- Tilts a small camera 60° up and down behind a clear dome, in a dry housing.
- Datum: the tilt axis, level.
- Camera: 14 g, board 32 mm square with four holes 28 mm apart. The board's front is 16.1 mm ahead of the axis, and the lens holder is 17 mm across.
- Drive: a servo horn faces outward 17.5 mm to one side, with two M2 threads 6.5 mm above and below the axis. It can stall at 0.2 N m.
- Other side: a fixed 3 mm pin on the axis, from 13 to 21 mm out.
- Room: the dome's inner radius is 38 mm, centred 8 mm ahead of the axis, with a bore of the same radius behind.
- 60 a year.

Sixty a year of a light bracket with posts and side cheeks is work for printing, and PA12 powder gives a pivot hole that runs on a steel pin without a bush.

A face plate 40 mm square and 2.5 mm thick stands 21 mm ahead of the axis, with an 18 mm hole for the lens holder. Four posts behind it, 5.2 mm across, meet the board. Screws of 2.2 mm go in from the rear.

Two cheeks, 2.5 mm thick, run back past the axis with their inner faces 17.5 mm out, 1.5 mm clear of the board. One has two 2.4 mm holes for the horn's screws, the other a 3.3 mm hole for the pin.

The face's corners set the room. When one swings through the vertical it is 34.9 mm from the dome's centre line, so it clears the 38 mm radius by 3 mm.

The part in build123d (millimetres):

```python
"""Camera cradle."""

from build123d import *

BOARD_T = 1.6
CAMERA_HOLES = 28
CAMERA_Y = -14.5
LENS_D = 14
FACE_W, FACE_Y, FACE_T, CHEEK_X, CHEEK_T = 40, -21, 2.5, 17.5, 2.5
HORN_SCREW_Z = 6.5
PIVOT_D = 3
CLEAR = {2: 2.4, 3: 3.4, 4: 4.5, 5: 5.5}
PILOT = {2.2: 1.8, 2.9: 2.3}
X = Vector(1, 0, 0)
Y = Vector(0, 1, 0)
SIDES = (1, -1)
CORNERS = [(1, -1), (-1, -1), (1, 1), (-1, 1)]
LOW = (Align.CENTER, Align.CENTER, Align.MIN)
HIGH = (Align.CENTER, Align.CENTER, Align.MAX)


def facing(at, way):
    """A place at a point, with its z along way."""
    return Plane(origin=at, z_dir=way).location


def outline(corners, plane=Plane.XY):
    """A sketch through corners (x, y) or (x, y, radius)."""
    with BuildSketch() as sketch:
        with BuildLine():
            Polyline([c[:2] for c in corners], close=True)
        make_face()
        for x, y, r in (c for c in corners if len(c) > 2 and c[2]):
            fillet(sketch.vertices().sort_by_distance((x, y, 0))[0], r)
    face = sketch.face()
    return plane * (face if face.normal_at().Z > 0 else -face)


def grid(size, y=0):
    return [(i * size[0] / 2, y + j * size[1] / 2) for i, j in CORNERS]


with BuildPart() as cradle:
    with BuildSketch(Plane.XZ.offset(-FACE_Y)):
        RectangleRounded(FACE_W, FACE_W, 1)
        Circle(LENS_D / 2 + 2, mode=Mode.SUBTRACT)
    extrude(amount=-FACE_T)
    cheek = [(FACE_Y, -13), (6, -9.5, 4), (6, 9.5, 4), (FACE_Y, 13)]
    for s in SIDES:
        extrude(outline(cheek, Plane.YZ.offset(s * (CHEEK_X + CHEEK_T / 2))), CHEEK_T / 2, both=True)
    with Locations([facing((x, FACE_Y, z), Y) for x, z in grid((CAMERA_HOLES,) * 2)]):
        Cylinder(2.6, CAMERA_Y - BOARD_T - FACE_Y, align=LOW)
        Cylinder(PILOT[2.2] / 2, 8, align=LOW, mode=Mode.SUBTRACT)
    with Locations([facing((CHEEK_X, 0, s * HORN_SCREW_Z), X) for s in SIDES]):
        Cylinder(CLEAR[2] / 2, CHEEK_T, align=LOW, mode=Mode.SUBTRACT)
    with Locations(facing((-CHEEK_X, 0, 0), X)):
        Cylinder(PIVOT_D / 2 + 0.15, CHEEK_T, align=HIGH, mode=Mode.SUBTRACT)

result = cradle.part
```
